- Upright skin of a driverless carrier's front end, seen and touched by the public; 60 a year.
- Datum: x from the vehicle's middle, z from the floor.
- It starts at x = 570, beside a side panel, flush with it at 307 mm from the centre line. Frame walls 1.5 mm behind take M5 screws at x = 606 and 676, z = 120, and at x = 700, z = 213, on both sides.
- Rounded in plan, with its tip at x = 841. Four ribs stop it 1 mm behind its inner face.
- A hood above starts at z = 270, and falls by 20° from x = 690.
- A bumper carrier is welded on below, at z = 68.
- A laser scanner looks out up to z = 108, and needs a free view forward of x = 740.
- Disinfectant, knocks from trolleys.

The ribs behind take any hard push, so this is only a skin: brushed 304 sheet, 1.5 mm thick. It curves in plan alone, so a flat laser-cut blank can be rolled, and no press tool is needed for 60 a year.

The plan is two flat flanks, corners of 115 mm radius, and a shallow bow of about 1.47 m radius between them. A flat of 3 mm separates corner and bow. The blank is about 1,030 mm long.

The top edge keeps 1 mm below the hood and falls with it, from z = 269 at the flanks to about 214 at the tip. The scanner's slot is cut to z = 108 forward of x = 740. Behind that, the lower edge at z = 68 stays square for the butt weld to the bumper carrier.

All other edges are brushed to a radius of 0.5 mm, since hands reach them. Six M5 screws in the flanks hold the wall, and none shows at the front.

The model, in CadQuery:

```python
"""Nose wall."""

import math
import cadquery as cq

SKIN = 1.5
BODY_Y = 307  # half the width over the skin; the screw heads make up 620
BODY_TOP = 330
FLANK_X = 570  # seam between flank and nose
SEAM = 1
EDGE_R = 0.5
CORNER_X, CORNER_R, CORNER_TURN = 712, 115, 82  # the nose's corners, joined by a shallow bow
CORNER_LAND = 3  # flat between corner and bow
RIDGE_X, RIDGE_R, SLOPE = 690, 60, 20  # the hood falls from here to the tip
HOOD_DEPTH = 60
SLOT_X, SLOT_Z, SLOT_H, SLOT_R = 740, 60, 48, 8  # the scanner looks through this slot
NOSE_SCREWS = [(606, 120), (676, 120), (700, 213)]
CLEAR = {3: 3.4, 4: 4.5, 5: 5.5, 6: 6.6, 8: 9, 10: 11}


def nose_body():
    """The nose in plan, from one flank round to the other, as a solid."""

    def on_corner(turn):
        a = math.radians(turn - 90)
        return CORNER_X + CORNER_R * math.cos(a), CORNER_R - BODY_Y + CORNER_R * math.sin(a)

    turn = math.radians(CORNER_TURN)
    mx, my = on_corner(CORNER_TURN / 2)
    cx, cy = on_corner(CORNER_TURN)
    lx, ly = cx + CORNER_LAND * math.cos(turn), cy + CORNER_LAND * math.sin(turn)
    return (
        cq.Workplane("XY")
        .moveTo(FLANK_X, -BODY_Y)
        .lineTo(CORNER_X, -BODY_Y)
        .threePointArc((mx, my), (cx, cy))
        .lineTo(lx, ly)
        .tangentArcPoint((lx, -ly), relative=False)
        .lineTo(cx, -cy)
        .threePointArc((mx, -my), (CORNER_X, BODY_Y))
        .lineTo(FLANK_X, BODY_Y)
        .close()
        .extrude(BODY_TOP)
    )


def below_roof(z, low, radius=RIDGE_R):
    """The hood from the side: level at z, then falling."""
    slope = math.radians(SLOPE)
    d = radius * math.tan(slope / 2)
    return (
        cq.Workplane("XZ")
        .moveTo(FLANK_X - 10, z)
        .lineTo(RIDGE_X - d, z)
        .tangentArcPoint((RIDGE_X + d * math.cos(slope), z - d * math.sin(slope)), relative=False)
        .lineTo(RIDGE_X + 200, z - 200 * math.tan(slope))
        .lineTo(RIDGE_X + 200, low)
        .lineTo(FLANK_X - 10, low)
        .close()
        .extrude(BODY_Y + 1, both=True)
    )


def inward(skin, t=SKIN):
    """The sheet behind an outer face, with its edges square to it as the laser cuts them."""
    face = max(skin.Faces(), key=lambda f: f.Area())
    outward = face.normalAt().dot(face.Center() - cq.Vector(FLANK_X, 0, SLOT_Z)) > 0
    return cq.Face.thicken(skin, -t if outward else t)


def slotted_skin(low):
    """The nose's upright sheet from a height up to the hood, with the scanner's slot."""
    slot = (
        cq.Workplane("XZ")
        .center(SLOT_X + 100, SLOT_Z + SLOT_H / 2)
        .rect(200, SLOT_H)
        .extrude(BODY_Y + 1, both=True)
        .edges("|Y and <X and >Z")
        .fillet(SLOT_R)
    )
    body = nose_body().intersect(below_roof(BODY_TOP - HOOD_DEPTH - SEAM, low)).cut(slot)
    # the flanks, corners and lands lie off the middle, the bow lies at the tip
    outer = body.faces().filter(lambda f: abs(f.Center().y) > 1 or f.Center().x > CORNER_X + CORNER_R + 3)
    return inward(cq.Shell.makeShell(outer.vals()))


def is_cut_edge(e, t=SKIN, seam=SLOT_Z + SLOT_R):
    """A sheet's cut edges on both sides, but for a butt weld at the height seam."""
    c = e.Center()
    if abs(e.Length() - t) < 0.01 or abs(c.z - seam) < 0.01:
        return False
    if abs(e.tangentAt(0.5).z) > 0.99:  # upright: only the flank ends and the slot's ends are cut
        return c.x < FLANK_X + 1 or c.z < SLOT_Z + SLOT_H
    return True


edge = EDGE_R

wall = cq.Workplane(obj=slotted_skin(SLOT_Z + SLOT_R)).clean()
wall = wall.edges().filter(is_cut_edge).fillet(edge)

screws = (
    cq.Workplane("XZ")
    .pushPoints(NOSE_SCREWS)
    .circle(CLEAR[5] / 2)
    .extrude(BODY_Y + 1, both=True)
)

result = wall.cut(screws)
```
